On a robot mower's front axle, two plastic covers shut off the steering gears, and each joint has to keep out rain and hose jets. The cover's edge is 2.4 mm thick and screws hold it 2 mm above the axle's flat face. Seen from above, with x outward from the mower's midline and y rearward from the kingpins, the edge runs through (119, −42), (228, −33), (228, 34) and (119, 34), with outer corner radii of 6, 19, 19 and 6; on the other side it is the mirror image. The opening in the axle starts 2.6 mm inside that line. Nothing slides on the joint, but covers come off for service. We need 24,000 a year.

A fixed gap of 2 mm between a cast face and a moulded edge needs something soft that follows small errors without bending the cover. I take closed-cell foam, 3 mm thick, which the screws squeeze by a third.

The strip is 3 mm wide and follows the edge's outer line, so it carries the full 2.4 mm of the cover's wall with a little to spare inward. Its inner corners are rounded concentrically, which keeps the width even.

It is flat and has one outline and one opening, so a steel-rule die cuts it from sheet in a stroke; a moulded seal would need a tool and gain nothing here. With two plain faces it can be turned over, and then it fits the mirrored cover. One part number serves both sides. It is glued to the axle so that it stays in place when the cover comes off.

The part in CadQuery (millimetres):

```python
"""Steering gasket. Turned over, it fits the other side."""

import cadquery as cq

BOX_PLAN = [(119, -42, 6), (228, -33, 19), (228, 34, 19), (119, 34, 6)]
GASKET_T = 3

gasket = (
    cq.Workplane("XY")
    .polyline([(x, y) for x, y, r in BOX_PLAN])
    .close()
    .extrude(GASKET_T)
    .edges("|Z and <X")
    .fillet(BOX_PLAN[0][2])
    .edges("|Z and >X")
    .fillet(BOX_PLAN[1][2])
)
gasket = gasket.faces(">Z").wires().toPending().offset2D(-GASKET_T).cutThruAll()

result = gasket
```
